- A driver's lead is screwed to this part, which takes the signal down to a circuit board inside a closed case.
- Datum: the M4 screw's axis; heights from the module's underside.
- Lead's seat at z 27.5. An M4 nut, 7 mm across flats, is dropped in from above and lies with its top at z 26.2.
- Board: top at z 13.6, 1.6 mm thick, with a 2.1 mm hole at y 6.5. The part is soldered there first.
- The case is then lowered over it. Its slot is 9.6 mm wide and spans y 5.7 to 8.2.
- Resin fills the slot from z 18.5 up to z 22.5 and must hold the part against 20 N from the lead in any direction.
- 60,000 are needed each year.

The case has to pass over the part, and the nut goes in later from above. The terminal is therefore a straight copper blank that stands upright, and its tab is folded over the nut last. A compound die pierces and blanks it; it is nickel plated.

It is 9 mm wide and 1 mm thick, so it passes the slot and can still be folded in place. Lifting the tab with 20 N at the screw gives 20 × 6.5/(9 × 1²/6) = 87 MPa where the bend meets the leg. Soft copper yields at about 60 MPa, so the sheet must be half-hard, which bears about 180 MPa and still folds round a radius of one thickness.

The folded tab has a 4.3 mm hole and 2 mm corner radii at its free end. A 2.5 mm hole in the leg at z 20.5 lies within the resin, which runs through it and locks the leg against pulling.

At the foot a 1.5 x 1 mm pin, 1.8 mm across its corners, enters the 2.1 mm hole. The wide shoulders rest on the board, and the pin stands 1.2 mm out beneath for solder.

The model, in FreeCAD:

```python
"""Auxiliary terminal. Its pin is soldered into the gate board; its tab is folded over the nut once the leg is potted in the housing."""

import FreeCAD as App
import Part
from FreeCAD import Vector

AUX_Z, AUX_T, AUX_W, AUX_NOSE, AUX_BACK, AUX_HOLE, AUX_R = 27.5, 1, 9, 6.5, 7, 4.3, 2
AUX_PIN_W = 1.5
AUX_KEY_D = 2.5
AUX_KEY_Z = 20.5
BOARD_Z = 12
BOARD_T = 1.6
PIN_PROUD = 1.2


def cross_edges(shape, y, z):
    """Edges across the width of the sheet, at the given y and z."""
    return [e for e in shape.Edges if e.CenterOfMass.isEqual(Vector(0, y, z), 1e-5)]


under, inside, seat = AUX_Z - AUX_T, AUX_BACK - AUX_T, BOARD_Z + BOARD_T

# Tab and leg
profile = Part.makePolygon([
    Vector(-AUX_W / 2, y, z)
    for y, z in [
        (-AUX_NOSE, AUX_Z),
        (AUX_BACK, AUX_Z),
        (AUX_BACK, seat),
        (inside, seat),
        (inside, under),
        (-AUX_NOSE, under),
        (-AUX_NOSE, AUX_Z),
    ]
])
terminal = Part.Face(profile).extrude(Vector(AUX_W, 0, 0))

# Bend, with an inner radius of one thickness
terminal = terminal.makeFillet(AUX_T, cross_edges(terminal, inside, under))
terminal = terminal.makeFillet(2 * AUX_T, cross_edges(terminal, AUX_BACK, AUX_Z))

# Corners of the nose
corners = [
    e for e in terminal.Edges
    if abs(e.CenterOfMass.y + AUX_NOSE) < 1e-5 and abs(e.CenterOfMass.x) > AUX_W / 4
]
terminal = terminal.makeFillet(AUX_R, corners)

# Screw hole in the tab, key hole in the leg
hole = Part.makeCylinder(AUX_HOLE / 2, 3 * AUX_T, Vector(0, 0, under - AUX_T))
key = Part.makeCylinder(AUX_KEY_D / 2, 3 * AUX_T, Vector(0, inside - AUX_T, AUX_KEY_Z), Vector(0, 1, 0))
terminal = terminal.cut(hole).cut(key)

# Pin
pin_length = BOARD_T + PIN_PROUD
pin = Part.makeBox(AUX_PIN_W, AUX_T, pin_length, Vector(-AUX_PIN_W / 2, inside, seat - pin_length))
terminal = terminal.fuse(pin).removeSplitter()

result = terminal
Part.show(result)
```
